This wall carries the motorized elevation stage of a pointing gimbal. Datum: elevation axis at the wall's inner face, x up, y across; mm.

- The stage bolts to the inner face with M6 at (±75, ±75) and 6 mm pins at (−75, ±50). Its housing covers x = −97 to 108, y = ±100.
- Stage screws are adjusted from outside by key at (98, ±28), 10 clear, and (98, 61.5), 4 clear.
- The foot stands on a floor at x = −250. M6 screws come up at y = ±35 and ±85, pins at ±60. Two corner brackets take M6 at x = −219, y = ±36, ±61 and ±86.
- A slip ring holder enters from outside: 46 body, 70 flange, three M4 on a 58 circle. An 11 tall connector sits below it, held by M3 at (−66, 9.5) and (−66, 30.5). Both must be covered flush.
- A 6 sleeve from the stage's front edge, at (0, −100), and a 5 lead from that connector run hidden to the foot.
- Load: 60 N m about the axis, 170 N down. Indoors; 60 a year.

One 20 mm plate of 6061-T6, 356 × 200 mm, does all of this. It is milled from both faces and black anodised. It ends 106 mm above the axis, 3 mm beyond the 10 mm key holes. The stage's housing overhangs it there by 2 mm, which does no harm, as the upper stage screws sit at x = 75.

The 60 N m moment puts 60 / 0.17 = 353 N on the outer foot screws, which M6 threads 14 mm deep carry easily. The brackets' threads in the inner face are equally deep.

From outside, a 74 mm round pocket with a side bay leaves a 5 mm floor, which takes the holder's M4 threads. Under a 3 mm flush cover 12 mm remains, enough for the 11 mm connector.

On the inner face a groove 10 wide and 9 deep leads the sleeve under the stage into a channel 12 wide and 14 deep. The channel breaks into the bay, so the slip ring's lead joins it there without a drilled passage. A 30 mm wide recess over the channel takes a flush strip.

The part in build123d (millimetres):

```python
"""Drive upright. An upright has its origin on the elevation axis, x up, and its inner face on z = 0."""

import math
from collections import namedtuple
from build123d import *

Thread = namedtuple("Thread", "d pitch drill clear head counterbore key")
M3 = Thread(3, 0.5, 2.5, 3.4, 5.5, 6, 2.5)
M4 = Thread(4, 0.7, 3.3, 4.5, 7, 8, 3)
M6 = Thread(6, 1, 5, 6.6, 10, 11, 5)
TAP_RUNOUT = 2  # pitches of drilled hole under a blind thread
EDGE = 0.5  # chamfer on plates, and lead-in of bores and spigots
PIN_LEAD = 0.3
DOWEL_D = 6
DOWEL_IN = 10
PRESS = 0.03
PIN_ROOM = 1  # under a pin in a blind hole


def grid(xs, ys):
    return [(x, y) for x in xs for y in ys]


def both(*sizes):
    return [side * size for size in sizes for side in (-1, 1)]


def polar(r, angle):
    return r * math.cos(math.radians(angle)), r * math.sin(math.radians(angle))


def circle_of(count, r, start=0):
    return [polar(r, start + 360 * k / count) for k in range(count)]


WIDTH = 200  # of this plate and the stage, front to back
PLATE = 20
AXIS_H = 250  # elevation axis above the yoke floor
BOLT_FAR = 75
CORNER_BOLTS = grid(both(BOLT_FAR), both(BOLT_FAR))
UPRIGHT_OVER = 106  # drive upright above the axis
FOOT_SCREWS_Y, FOOT_DOWELS_Y = both(35, 85), both(60)  # under the drive upright
FRAME_TAP = 14  # depth of the blind M6 threads
ANGLE_L = 78
ANGLE_HOLE = 31
ANGLE_PITCH = 25
ANGLE_Y = (WIDTH - ANGLE_L) / 2
ANGLE_HOLES = [-ANGLE_PITCH, 0, ANGLE_PITCH]
ANGLE_SCREWS_Y = [y + dy for y in both(ANGLE_Y) for dy in ANGLE_HOLES]
UPRIGHT_ANGLE_HOLES = grid([ANGLE_HOLE - AXIS_H], ANGLE_SCREWS_Y)
UPRIGHT_FOOT_SCREWS, UPRIGHT_FOOT_DOWELS = grid(FOOT_SCREWS_Y, [-PLATE / 2]), grid(FOOT_DOWELS_Y, [-PLATE / 2])
STRIP_W = 30
STRIP_T = 3
STRIP_R = 4
STRIP_TAP = 6.5
UPRIGHT_STRIP_SCREWS = grid([30 - AXIS_H, 135 - AXIS_H], both(10))
CHANNEL_W, CHANNEL_DEPTH, CHANNEL_R = 12, 14, 4  # cable channel under the strips
JUNCTION_D, JUNCTION_FLOOR = 74, 5  # pocket in the drive upright's outer face, for the slip ring and its plug
JUNCTION_BAY = (-104, 0, -10, JUNCTION_D / 2)  # its extension for the plug, in x and y
HATCH, HATCH_R, HATCH_SCREWS = (-117, 45, -45, 45), 6, grid([-110, 38], both(38))  # flush cover of that pocket
GROOVE_W, GROOVE_DEPTH = 10, 9  # for the sleeve, under each stage
GROOVE_SPAN, GROOVE_BEND = 76, 20  # the groove cuts the corner so far from the stage's axis
HOUSING_BACK = -97
STAGE_DOWELS = grid([-BOLT_FAR], both(50))
MODULE = 1
TEETH = 180
WORM_PITCH_D = 16
WHEEL_R = MODULE * TEETH / 2
WORM_X = WHEEL_R + WORM_PITCH_D / 2
CARRIER_L = 130
PLUG_LOCK = (WORM_X, CARRIER_L / 2 - 3.5)
PLUG_KEY_HOLE = 4
LOCK_SCREWS = grid([WORM_X], both(28))
KEY_HOLE = 10  # the stage's lock screws come out through these holes, so that its worm carrier comes off while the stage stays mounted
HOLDER_D = 46
HOLDER_SCREWS = circle_of(3, 29)
LINK_SCREWS = grid([0], both(10.5))
UPRIGHT_LINK, DISC_LINK = (-66, 20), (-38, 0)  # the first is where the connector stands in the bay; the second isn't used on this plate
UPRIGHT_LINK_SCREWS, DISC_LINK_SCREWS = ([(x + dx, y + dy) for dx, dy in LINK_SCREWS] for x, y in (UPRIGHT_LINK, DISC_LINK))
BELOW = (Align.CENTER, Align.CENTER, Align.MAX)


def on_face(out, level, spots):
    """Places on the face that looks along out ("+Z", "-Y", ...) at that level; spots give the other two coordinates."""
    k, sign = "XYZ".index(out[1]), 1 if out[0] == "+" else -1
    return [Plane(origin=(*spot[:k], level, *spot[k:]), z_dir=[sign * (i == k) for i in range(3)]).location for spot in spots]


def holes(places, d, depth, lead=0):
    with Locations(*places):
        Cylinder(d / 2, depth, align=BELOW, mode=Mode.SUBTRACT)
        if lead:
            Cone(d / 2, d / 2 + lead, lead, align=BELOW, mode=Mode.SUBTRACT)


def tapped_holes(places, size, depth):
    """Blind threads of that depth."""
    holes(places, size.d, depth)
    holes(places, size.drill, depth + TAP_RUNOUT * size.pitch)


def pressed_pin_holes(places, d=DOWEL_D, depth=DOWEL_IN + PIN_ROOM):
    holes(places, d - PRESS, depth, PIN_LEAD)


def lead_groove(corners):
    """The sleeve's way under a stage, along a centre line that ends at the plate's edge."""
    with BuildSketch() as groove:
        with BuildLine():
            FilletPolyline(*corners, radius=GROOVE_BEND)
        trace(line_width=GROOVE_W)
        with Locations(corners[0]):
            Circle(GROOVE_W / 2)
    extrude(groove.sketch, amount=-GROOVE_DEPTH, mode=Mode.SUBTRACT)


def key_holes(depth):
    """Under a stage: the ways to the screws that lock its worm carrier and plug."""
    holes(on_face("+Z", 0, LOCK_SCREWS), KEY_HOLE, depth)
    holes(on_face("+Z", 0, [PLUG_LOCK]), PLUG_KEY_HOLE, depth)


def rounded_box(x0, x1, y0, y1, r=0):
    """Corners (x, y, radius), anticlockwise."""
    return [(x0, y0, r), (x1, y0, r), (x1, y1, r), (x0, y1, r)]


def outline(corners, plane=Plane.XY):
    """A sketch through corners (x, y, radius)."""
    with BuildSketch() as flat:
        Polygon(*[corner[:2] for corner in corners], align=None)
        for x, y, r in corners:
            if r:
                fillet(flat.vertices().sort_by_distance((x, y, 0))[0], r)
    return plane * flat.sketch


def plate(corners, z0, z1):
    """A plate with both its rims chamfered."""
    with BuildPart() as blank:
        extrude(outline(corners, Plane.XY.offset(z0)), amount=z1 - z0, dir=(0, 0, 1))
        rims = blank.edges().group_by(Axis.Z)
        chamfer(rims[0] + rims[-1], EDGE)
    add(blank.part)


def pocket(corners, z0, z1):
    extrude(outline(corners, Plane.XY.offset(z0)), amount=z1 - z0, dir=(0, 0, 1), mode=Mode.SUBTRACT)


def strip_outline(x0, x1, play=0):
    return rounded_box(x0 + play, x1 - play, *both(STRIP_W / 2 - play), STRIP_R - play)


DRIVE_OUTLINE = rounded_box(-AXIS_H, UPRIGHT_OVER, *both(WIDTH / 2))
UPRIGHT_GROOVE = [(HOUSING_BACK, 0), (-GROOVE_SPAN, 0), (0, -GROOVE_SPAN), (0, -WIDTH / 2)]  # centre line
CHANNEL_END = -GROOVE_SPAN

axis = [(0, 0)]
with BuildPart() as upright:
    plate(DRIVE_OUTLINE, -PLATE, 0)
    tapped_holes(on_face("+Z", 0, UPRIGHT_ANGLE_HOLES + CORNER_BOLTS), M6, FRAME_TAP)
    tapped_holes(on_face("-X", -AXIS_H, UPRIGHT_FOOT_SCREWS), M6, FRAME_TAP)
    pressed_pin_holes(on_face("-X", -AXIS_H, UPRIGHT_FOOT_DOWELS))
    pocket(strip_outline(-AXIS_H - STRIP_R, HOUSING_BACK), -STRIP_T, 0)
    pocket(rounded_box(-AXIS_H - CHANNEL_R, CHANNEL_END, *both(CHANNEL_W / 2), CHANNEL_R), -CHANNEL_DEPTH, 0)
    lead_groove(UPRIGHT_GROOVE)
    tapped_holes(on_face("+Z", -STRIP_T, UPRIGHT_STRIP_SCREWS), M3, STRIP_TAP)
    pressed_pin_holes(on_face("+Z", 0, STAGE_DOWELS))
    key_holes(PLATE)
    pocket(rounded_box(*HATCH, HATCH_R), -PLATE, STRIP_T - PLATE)
    pocket(rounded_box(*JUNCTION_BAY, HATCH_R), -PLATE, -JUNCTION_FLOOR)
    holes(on_face("-Z", -PLATE, axis), JUNCTION_D, PLATE - JUNCTION_FLOOR)
    holes(on_face("-Z", -JUNCTION_FLOOR, axis), HOLDER_D, JUNCTION_FLOOR, EDGE)
    holes(on_face("-Z", -JUNCTION_FLOOR, HOLDER_SCREWS), M4.d, JUNCTION_FLOOR)
    holes(on_face("-Z", -JUNCTION_FLOOR, UPRIGHT_LINK_SCREWS), M3.d, JUNCTION_FLOOR)
    tapped_holes(on_face("-Z", STRIP_T - PLATE, HATCH_SCREWS), M3, STRIP_TAP)

result = upright.part
```
